The stand holds a stepper motor above the ball screw that lifts a pipetting workstation's head. Heights are in mm above the drive plate, other positions from the screw's axis.
- Drive plate: M5 screws from below at x ±32.5, y ±15 project 10.5.
- Bearing flange on the plate: 42 square, 10 high.
- The screw ends at 36. The motor's shaft is 21 long from its mounting face, and the two ends must stand 6 apart.
- Jaw coupling, 25 in diameter, from 24 to 54; its two set screws are tightened from the rear.
- Motor: 56 square, 0.68 kg, with a locating rim of 38.1 and holes on a 47.14 square; its M4 screws project 7 below the mounting face.
- Torque 0.9 N m; the bearing takes all thrust.
- The motor must sit in line with the screw.
- The column's front sheet is 32 ahead of the axis.
- 200 a year.

Shaft lengths set the height: 36 + 6 + 21 = 63 mm from plate to motor. Loads are small. The torque puts only 900 / 65 = 14 N sideways on each leg, so access and alignment decide the shape.

It is an upside-down U, milled from one block of aluminium 6061-T6 and anodised. In one piece, the motor's face and the feet stay parallel without any fitting at assembly. A 38.2 mm hole takes the motor's rim with 0.1 mm of play and so centres it on the stand.

Nothing on the stand centres it over the screw. The drive plate's 5.5 mm holes let it shift 0.25 mm any way on its M5 screws, and a jaw coupling of this size takes only about 0.1 mm. So the stand is set with a turned plug before the ball screw goes in. The plug stands in the bearing's 10 mm bore, with a shoulder on the inner ring to keep it upright, and fills the 38.2 mm hole while the M5 screws are tightened. With 0.02 mm of play in each, it leaves the stand at most 0.01 + 0.01 = 0.02 mm off. The motor's play in the hole adds 0.05 mm, which makes 0.07 mm. One plug serves all 200 a year.

The legs stand 54 mm apart, which clears the bearing flange by 6 mm on each side. Front and rear are open, so a key reaches the coupling's set screws.

Each leg is 11 mm thick, leaving 3 mm on both sides of its M5 threads. The roof is 8 mm thick: the motor screws use 7 mm of thread, and the coupling ends 1 mm below it.

The model, in CadQuery:

```python
"""Drive stand."""

import cadquery as cq

PITCH = {4: 0.7, 5: 0.8}
FRAME_TOP = 480
DRIVE_T = 15
DRIVE_X = 38
DRIVE_LEG = 11
DRIVE_W = 60
DRIVE_ROOF = 8
MOTOR_Z = 558
BEARING_Z = FRAME_TOP + DRIVE_T
MOTOR_HOLES = 47.14
MOTOR_PILOT = 38.1
DRIVE_SCREW_M, DRIVE_SCREW_LENGTH, DRIVE_SCREW_GRIP = 5, 20, 9.5
DRIVE_HOLES = (2 * DRIVE_X - DRIVE_LEG, 30)

height = MOTOR_Z - BEARING_Z
pitch = PITCH[DRIVE_SCREW_M]
thread_depth = DRIVE_SCREW_LENGTH - DRIVE_SCREW_GRIP + 2 * pitch

stand = (
    cq.Workplane("XY")
    .box(2 * DRIVE_X, DRIVE_W, height, centered=(True, True, False))
    .cut(
        cq.Workplane("XY").box(
            2 * (DRIVE_X - DRIVE_LEG), 2 * DRIVE_W, height - DRIVE_ROOF, centered=(True, True, False)
        )
    )
)

# Lift motor: pilot and tapped holes through the roof; a plug in the pilot sets the stand over the screw
stand = (
    stand.faces(">Z")
    .workplane(origin=(0, 0, height))
    .hole(MOTOR_PILOT + 0.1)
    .faces(">Z")
    .workplane(origin=(0, 0, height))
    .rarray(MOTOR_HOLES, MOTOR_HOLES, 2, 2)
    .hole(4)
)

# Drive screws: blind tapped holes in the feet, each with its tap drill
threads = cq.Workplane("XY").rarray(*DRIVE_HOLES, 2, 2).circle(DRIVE_SCREW_M / 2).extrude(thread_depth)
drills = (
    cq.Workplane("XY")
    .rarray(*DRIVE_HOLES, 2, 2)
    .circle((DRIVE_SCREW_M - pitch) / 2)
    .extrude(thread_depth + 3 * pitch)
)

result = stand.cut(threads).cut(drills)
```
